Two syringe pumps in a housing stand above the drive of a sampling gantry. Three supports in a row carry that housing over the drive, whose nut must clear all of them as it travels. 180 supports a year.

Datum: deck surface, and the inner face of the rear panel.
- Underside of the roof sheet and packing that bear the housing floor: 75 mm above the deck.
- M4 screws through deck and housing floor into the support: 10 and 76 mm forward of the panel.
- Rear panel: one M3 screw at height 49 mm.
- Travelling nut housing: fills the space from 36 to 80 mm forward, at heights 16 to 53 mm. Its link to the gantry leaves it forwards at heights 16 to 26 mm, and rises from 92 mm forward.
- A sensor lead with its plug passes from side to side near the rear.
- A 150 N push on top of the housing tips each support with up to 19 N m at the deck.

The nut has to pass, so a plain post cannot stand under the front screws. A C-shaped frame, open to the front, reaches round it with 4 mm to spare above, below and behind.

I laser cut it from 12 mm aluminium 6061 and tap the edges in a jig. The plate is thick enough to take M4 threads in its edge, so it needs no flanges or welds.

The foot is 12 mm high, the arm 18 mm and the back 32 mm deep. With screw rows 66 mm apart, 19 N m pulls a front screw with 288 N. The foot's root is 44 mm behind it and bends at 288 x 44 / 288 = 44 MPa, far below this alloy's yield of about 275. The higher arm has depth for 13 mm blind threads.

A 14 mm hole through the back passes the plug and leaves 9 mm on each side.

CAD program (CadQuery, mm):

```python
"""Bridge frame. Drawn where it stands in the machine: the deck surface is at z = 376, the rear panel's inner face at y = 658, and forward is -y."""

import cadquery as cq

BASE_Z = 80
POST_H = 290
BACK_Y = 658
DECK_Z, DECK_T = BASE_Z + POST_H, 6
DECK_TOP = DECK_Z + DECK_T
PILLAR_H = 75
ROOF_Z = DECK_TOP + PILLAR_H
FRAME_T = 12
FRAME_SCREW_Y = (582, 648)
FRAME_THROAT = 626
FRAME_JAWS = (388, 433)
FRAME_WAY = (642, 405)
SLOT_Y = 572
PLUG_WAY = 14
PITCH = {3: 0.5, 4: 0.7}
CORE = {3: 2.5, 4: 3.3}


def threads(d, depth, plane, points):
    """Blind tapped holes; the tap drill goes three pitches deeper."""
    at = cq.Workplane(plane).pushPoints(points)
    drill = at.circle(CORE[d] / 2).extrude(depth + round(3 * PITCH[d], 1))
    return at.circle(d / 2).extrude(depth).union(drill)


FRAME_BACK_Z = FRAME_JAWS[1] - 8


def make_bridge_frame():
    foot, arm = FRAME_JAWS
    deck = cq.Plane.named("XY", origin=(0, 0, DECK_TOP))
    roof = cq.Plane.named("YX", origin=(0, 0, ROOF_Z))
    back = cq.Plane.named("XZ", origin=(0, BACK_Y, 0))
    return (
        cq.Workplane("YZ")
        .polyline([(SLOT_Y, DECK_TOP), (BACK_Y, DECK_TOP), (BACK_Y, ROOF_Z), (SLOT_Y, ROOF_Z), (SLOT_Y, arm), (FRAME_THROAT, arm), (FRAME_THROAT, foot), (SLOT_Y, foot)])
        .close()
        .extrude(FRAME_T / 2, both=True)
        .edges(cq.selectors.BoxSelector((-1, FRAME_THROAT - 1, foot - 1), (1, FRAME_THROAT + 1, arm + 1)))
        .fillet(4)
        .edges(cq.selectors.BoxSelector((-1, SLOT_Y - 1, foot - 1), (1, SLOT_Y + 1, arm + 1)))
        .fillet(2)
        .faces(">X")
        .workplane(origin=(0, *FRAME_WAY))
        .hole(PLUG_WAY)  # passes the gantry sensor's lead
        .faces("<Z")
        .workplane(origin=(0, FRAME_SCREW_Y[0], DECK_TOP))
        .hole(4, foot - DECK_TOP)
        .cut(threads(4, 12, deck, [(0, FRAME_SCREW_Y[1])]))
        .cut(threads(4, 13, roof, [(y, 0) for y in FRAME_SCREW_Y]))
        .cut(threads(3, 8, back, [(0, FRAME_BACK_Z)]))
    )


result = make_bridge_frame()
```
